Under each of the four feet of a robot's cast base, a pedestal's 25 mm steel top plate needs a seat that can be bolted to. Measured from the robot's vertical axis, a foot covers 200 to 360 mm in both directions, with its outer corner cut off and its inner corner open, where the base is hollow up to 355 mm from the axis along the diagonal; it is held by two M24 bolts on an 800 mm circle, 7.5° either side of the diagonal and reaching 43 mm below the foot, and at two of the four feet a 16 mm dowel stands on the diagonal of the same circle, 25 mm deep. The base is stiff and must not rock, although the pedestal is welded; each foot passes up to 35 kN up or down and 16 kN sideways, and 80 seats are needed a year.

The bolts reach 43 mm down, so I make the pad 46 mm thick: the threads are used to the full and the bolt ends stay clear of the plate. That is 1.8 diameters of thread, ample in mild steel for 17.5 kN a bolt.

S235 welds to the top plate without trouble, and at this thickness the outline is flame-cut. It follows the foot's outer sides and runs on under the open inner corner, 160 x 160 mm with the outer corner taken off, so the whole foot is borne.

Welding pulls the plate out of flat, so the blank is 50 mm thick. The last 4 mm come off after welding, with all four pads faced in one plane. The two M24 threads and the reamed dowel hole, 26 mm deep, are made in the same state, so the heat cannot move them. By then the plate closes the threaded holes from below, and the pad alone has only 3 mm under the bolts for the tap's lead and the drill's point, which take 15 mm. So the 21 mm drill goes on into the plate, 9 mm at its full diameter and 15 mm at its point, which leaves 10 mm of the plate whole. I ask the plate's designer to show these two blind holes under each pad, drilled together with the pad's own. All four pads get the dowel hole, so they are alike.

CAD program (CadQuery, mm):

```python
"""Pedestal pad."""

import math
import cadquery as cq

DRILL_POINT = 0.3  # height of a 118 degree point, in diameters
PAD_T = 46
FOOT_IN = 200
FOOT_OUT = 360
FOOT_CORNER = 34
FOOT_CIRCLE, FOOT_SPREAD = 800, 7.5
FOOT_DOWEL_D, FOOT_DOWEL_L = 16, 50
FOOT_BOLT_D = 24
FOOT_ROUND = 8


def polar(r, angle):
    return r * math.cos(math.radians(angle)), r * math.sin(math.radians(angle))


FOOT_BOLTS = [polar(FOOT_CIRCLE / 2, 45 + s) for s in (-FOOT_SPREAD, FOOT_SPREAD)]
FOOT = [(FOOT_IN + FOOT_ROUND, FOOT_IN + FOOT_ROUND), (FOOT_OUT - FOOT_ROUND, FOOT_IN + FOOT_ROUND),
        (FOOT_OUT - FOOT_ROUND, FOOT_OUT - FOOT_CORNER), (FOOT_OUT - FOOT_CORNER, FOOT_OUT - FOOT_ROUND),
        (FOOT_IN + FOOT_ROUND, FOOT_OUT - FOOT_ROUND)]  # centres of the corner rounds
FOOT_DOWEL = polar(FOOT_CIRCLE / 2, 45)

# Reamed dowel hole, with the drill's point below it
depth = FOOT_DOWEL_L / 2 + 1
drill = FOOT_DOWEL_D - 0.5
dowel_hole = (
    cq.Workplane("XZ", origin=(*FOOT_DOWEL, PAD_T))
    .polyline([(0, 0), (FOOT_DOWEL_D / 2, 0), (FOOT_DOWEL_D / 2, -depth),
               (drill / 2, -depth), (0, -depth - DRILL_POINT * drill)])
    .close()
    .revolve(360, (0, 0), (0, 1))
)

result = (
    cq.Workplane("XY")
    .polyline(FOOT)
    .close()
    .offset2D(FOOT_ROUND)
    .extrude(PAD_T)
    .faces(">Z")
    .workplane(origin=(0, 0, PAD_T))
    .pushPoints(FOOT_BOLTS)
    .hole(FOOT_BOLT_D)  # the top plate closes these holes, so the drill runs on into it
    .cut(dowel_hole)
)
```
